The rear face of an indoor robot carries its charging contacts, lights and sensors, and comes off with the cover around it when the battery is changed. Heights count from the floor, x from the middle, depth from the axle. The panel fills an opening from 50 to 158 mm high that runs round both bevelled corners to a depth of 304. The frame takes M4 at x = ±87, height 62, depth 364; the cover's tabs take M3 at x = ±144, height 150. Two copper bars of 58 x 22 x 4 sit at x = ±38, height 69, with their outer faces at depth 377. Each has two fixing screws 36 mm apart and a middle stud that carries 10 A. A light strip, 14 high and 2 thick, runs round at height 97 over an LED tape, and its upper edge steps up by 8 on each bevel; each bevel has a floor sensor's hood at 129 and a distance sensor at 63. 150 a year.

So many seats on a face that wraps two corners suit a moulding. I choose PC-ABS from an aluminium tool, which is enough for 150 a year, with 3 mm walls, 2.2 mm where the face is sunk by 0.8 below height 86, and drafted top and bottom edges.

The panel's face is at depth 367, so the copper bars need raised pads of 6 mm. The pads are hollow behind and keep the wall at 3 mm, which avoids sink marks, and their sides taper by 2 degrees.

Current must not depend on plastic that creeps. The two outer screws of each bar clamp it to the panel. The middle stud passes through a 14 mm hole, so its nut bears on copper alone.

The light strip lies in a recess that opens straight outward for the mould, with a rib behind it to restore the wall to 2.8 mm. On the bevels the recess rises to 112 and runs on to depth 321, where a level rib that ended at height 106 and depth 332 would leave only 1 mm of wall. So the rib rises to 114 on the bevels and runs on to depth 318, with its end slanted like the recess's: a square end would leave the wall beside the recess 4.8 mm thick, and the face would show sink marks. A deeper groove holds the tape and leaves 1.4 mm behind it, and a 5 mm hole takes its lead. Slots in the bevels serve the sensors. The M3 heads are countersunk, and shallow reliefs clear the cover's tabs.

CAD program (build123d, mm):

```python
"""Rear panel, drawn at the robot's front: depth runs along -y. In place it is turned half round about z, so x changes sign."""

from functools import cache
from math import radians, tan
from build123d import *

BODY_X, BODY_Y, BEVEL, BLEND = 237, 371, 67, 55
FLAT_X = 147
CLEARANCE = 25
SKIRT_Z = 50
SEAM_Y, SEAM = 256, 0.6
PANEL_Y, PANEL_TOP, PANEL_IN, PANEL_T = 304, 158, 4, 3
PANEL_FACE, PANEL_BACK = BODY_Y - PANEL_IN, BODY_Y - PANEL_IN - PANEL_T
PANEL_LOW_SCREW, PANEL_TOP_SCREW = (87, 62), (144, 150)
CHIN_BAND_Z, CHIN_BAND_DEPTH = 86, 0.8
STRIP_Z, STRIP_H, STRIP_KICK, STRIP_T, TAPE_LEAD_X = 97, 14, 8, 2, 110
STRIP_END = (-24, -19, -4, 14)  # from the middle of the bevel: foot and head of the step, lower and upper tip
SENSOR_AT, HOOD_Z, EYE_Z = 15, 129, 63
CONTACT_X, CONTACT_Z, CONTACT_PITCH, CONTACT_PAD, CONTACT_T = 38, 69, 36, 6, 4
DRAFT = 0.6
CLEAR = {3: 3.4, 4: 4.5, 5: 5.5, 6: 6.6, 8: 9}
SUNK_HEAD = {3: 6.72, 4: 8.96, 5: 11.2, 6: 13.44, 8: 17.92}
CUT, COMMON = Mode.SUBTRACT, Mode.INTERSECT
DOWN = (Align.CENTER, Align.CENTER, Align.MAX)
X = Vector(1, 0, 0)
Y = Vector(0, 1, 0)
SIDES = (1, -1)


def facing(origin, z, x=None):
    """A place whose z axis points that way."""
    return Location(Plane(origin=origin, x_dir=x, z_dir=z))


def block(xs, ys, zs, mode=Mode.ADD):
    with Locations((sum(xs) / 2, sum(ys) / 2, sum(zs) / 2)):
        Box(abs(xs[1] - xs[0]), abs(ys[1] - ys[0]), abs(zs[1] - zs[0]), mode=mode)


def holes(places, d, depth, mode=CUT):
    """Holes that go down each place's z axis; with Mode.ADD, bosses."""
    with Locations(*places):
        Cylinder(d / 2, depth, align=DOWN, mode=mode)


def sunk_holes(places, thread, depth):
    holes(places, CLEAR[thread], depth)
    with Locations(*places):
        Cone(CLEAR[thread] / 2, SUNK_HEAD[thread] / 2, (SUNK_HEAD[thread] - CLEAR[thread]) / 2, align=DOWN, mode=CUT)


def outline(corners, plane=Plane.XY):
    """A polygon; a third number rounds that corner."""
    with BuildSketch() as sketch:
        Polygon(*[c[:2] for c in corners], align=None)
        for x, y, radius in (c for c in corners if len(c) > 2):
            fillet(sketch.vertices().sort_by_distance((x, y, 0))[0], radius)
    return plane * sketch.sketch


def mirrored(half):
    """The corners of an outline that is symmetric about x = 0, from those of its right half."""
    return half + [(-c[0], *c[1:]) for c in reversed(half)]


def rounded(width, height, radius, plane=Plane.XY, at=(0, 0)):
    with BuildSketch(plane) as sketch:
        with Locations(at):
            SlotOverall(width, height) if 2 * radius == height else RectangleRounded(width, height, radius)
    return sketch.sketch


def bevelled(x, y, bevel, radius, inset=0):
    """The corners of a plan of half sizes x and y with bevelled, blended corners, from the left side on round the rear."""
    x, y, bevel = x - inset, y - inset, bevel - inset * (2 - 2 ** 0.5)
    return [(a, b, radius - inset) for a, b in ((x, bevel - y), (x, y - bevel), (x - bevel, y), (bevel - x, y), (-x, y - bevel), (-x, bevel - y), (bevel - x, -y), (x - bevel, -y))]


def level(z):
    return Plane.XY.offset(z)


def front(y):
    """The plane across the robot at y, seen from the front."""
    return Plane.XZ.offset(-y)


def side(x):
    return Plane.YZ.offset(x)


def plan(inset, z):
    """The body's outline, drawn in by inset."""
    return outline(bevelled(BODY_X, BODY_Y, BEVEL, BLEND, inset), level(z))


def band(outer, inner, z0, z1):
    """A wall round the front end, between two insets."""
    with BuildPart() as wall:
        extrude(plan(outer, z0), z1 - z0)
        extrude(plan(inner, z0), z1 - z0, mode=CUT)
        split(bisect_by=front(-SEAM_Y - SEAM / 2))
    return wall.part


def panel_opening(inset, draft=0):
    """With draft, its top and bottom close in toward the rear."""
    y, z, nose, slope = -PANEL_Y - inset, PANEL_TOP - inset, -BODY_Y - 10, tan(radians(draft))
    low = [(nose, SKIRT_Z - 10 * slope), (y, SKIRT_Z + (y + BODY_Y) * slope)] if draft and inset < 1 else [(nose, 0), (y, 0)]
    with BuildPart() as opening:
        extrude(outline([*low, (y, z - (y + BODY_Y) * slope, 12 - inset), (nose, z + 10 * slope)], Plane.YZ), 2 * BODY_X, both=True)
    return opening.part


PANEL_TOP_SEATS = [facing((s * PANEL_TOP_SCREW[0], -PANEL_FACE, PANEL_TOP_SCREW[1]), -Y) for s in SIDES]
PANEL_LOW_SEATS = [facing((s * PANEL_LOW_SCREW[0], CHIN_BAND_DEPTH - PANEL_FACE, PANEL_LOW_SCREW[1]), -Y) for s in SIDES]
TAB_X = PANEL_TOP_SCREW[0] - 1
TAB_W = 8
TAB_FALL = 0.4


def on_bevel(hand, along, z, inset=PANEL_IN):
    """A place on a front corner's bevel, so far from its middle toward the side; x is level and z points out."""
    way, normal = Vector(hand, 1, 0).normalized(), Vector(hand, -1, 0).normalized()
    return facing(Vector(hand * (BODY_X - BEVEL / 2), BEVEL / 2 - BODY_Y, z) + way * along - normal * inset, normal, way * hand)


HOODS = [on_bevel(hand, SENSOR_AT, HOOD_Z) * Rot(0, 0, -90 - 40 * hand) for hand in SIDES]
HOOD_LEAD = -12
EYES = [on_bevel(hand, SENSOR_AT, EYE_Z) for hand in SIDES]


def strip_shape(outer, inner, play):
    """The light strip: level across the front, with a step and a slanted tip on each bevel. With play, its recess, which opens forward."""
    foot, head, low_tip, high_tip = STRIP_END
    low, high = STRIP_Z - STRIP_H / 2 - play, STRIP_Z + STRIP_H / 2 + play
    tip = [(-70, low), (low_tip + play, low), (high_tip + 2.5 * play, high + STRIP_KICK), (head - 8 * play, high + STRIP_KICK), (foot - 8 * play, high), (-70, high)]
    with BuildPart() as strip:
        extrude(outline(tip, Plane(on_bevel(1, 0, 0))), 40, dir=Y if play else Y - X, both=True)
        block((0, FLAT_X + 10), (-BODY_Y, -PANEL_Y), (low, high))
        mirror(about=Plane.YZ)
        add(band(outer, inner, SKIRT_Z, PANEL_TOP), mode=COMMON)
    return strip.part


def led_shape(outer, inner, height, reach):
    with BuildPart() as tape:
        add(band(outer, inner, STRIP_Z - height / 2, STRIP_Z + height / 2))
        split(bisect_by=front(-reach))
    return tape.part


@cache
def end_panel(lead_x):
    """The panel without its contacts. In place, the tape's lead leaves it on the robot's left."""
    with BuildPart() as panel:
        add(band(1, PANEL_IN + PANEL_T, SKIRT_Z, PANEL_TOP))
        add(panel_opening(SEAM / 2, DRAFT), mode=COMMON)
        with BuildPart(mode=CUT):  # the face lies back inside a rim
            add(band(-1, PANEL_IN, CLEARANCE, PANEL_TOP))
            add(panel_opening(4, DRAFT), mode=COMMON)
        with BuildPart():  # a rib behind the light strip: on each bevel it steps up with the recess, and its end slants alike
            add(band(PANEL_IN + 1, PANEL_IN + 4.8, STRIP_Z - 9, STRIP_Z + 9 + STRIP_KICK))
            extrude(outline(mirrored([(180.5, STRIP_Z + 9), (184, STRIP_Z + 9 + STRIP_KICK)]), front(-BODY_Y)), BEVEL, dir=Y, mode=CUT)
            split(bisect_by=Plane(origin=(0, -333, STRIP_Z - 9), z_dir=(0, -26, 15)))
        extrude(outline(mirrored([(FLAT_X - 2, CLEARANCE), (FLAT_X - 2, CHIN_BAND_Z, 4)]), front(-PANEL_FACE)), CHIN_BAND_DEPTH, dir=Y, mode=CUT)
        add(strip_shape(0, PANEL_IN + STRIP_T, 0.3), mode=CUT)
        add(led_shape(0, PANEL_IN + 3.4, 9, 345), mode=CUT)
        holes([facing((lead_x, -PANEL_FACE, STRIP_Z), -Y)], 5, 8)  # for the tape's lead
        for seat in HOODS:
            extrude(rounded(12, 6, 3, Plane(seat), (HOOD_LEAD, 0)), 6, dir=Y, mode=CUT)
        for seat in EYES:
            extrude(rounded(14, 7, 3.5, Plane(seat)), 6, dir=Y, mode=CUT)
        relief = [(1.5 - BODY_Y, PANEL_TOP), (1.5 - BODY_Y, PANEL_TOP - SEAM / 2), (-PANEL_BACK, PANEL_TOP - SEAM / 2 - TAB_FALL), (-PANEL_BACK, PANEL_TOP)]
        for s in SIDES:  # under the cover's tabs
            extrude(outline(relief, side(s * TAB_X)), TAB_W / 2 + 1, both=True, mode=CUT)
        sunk_holes(PANEL_TOP_SEATS, 3, PANEL_T)
        holes(PANEL_LOW_SEATS, CLEAR[4], PANEL_T)
    return panel.part


def on_panel(x, z):
    return facing((x, -PANEL_FACE, z), -Y, X)


CONTACTS = [on_panel(s * CONTACT_X, CONTACT_Z) * Pos(0, 0, CONTACT_PAD) for s in SIDES]
CONTACT_HOLES, CONTACT_STUD = [Pos(s * CONTACT_PITCH / 2, 0, CONTACT_T) for s in SIDES], Pos(0, 0, CONTACT_T)


@cache
def make_rear_panel():
    """With its end cover it is the battery's door; it carries the dock contacts"""
    with BuildPart() as panel:
        add(end_panel(-TAPE_LEAD_X))
        for seat in CONTACTS:
            extrude(rounded(64, 28, 6, Plane(seat)), -CONTACT_PAD - 2, taper=-2)
            extrude(rounded(58, 22, 3, Plane(seat).offset(-PANEL_T)), -CONTACT_PAD - 1, taper=-2, mode=CUT)
        holes([seat * hole for seat in CONTACTS for hole in CONTACT_HOLES], CLEAR[4], 20)
        holes([seat * CONTACT_STUD for seat in CONTACTS], 14, 20)  # the stud's nut passes with its spanner, and bears on the copper
    return panel.part


result = make_rear_panel()
```
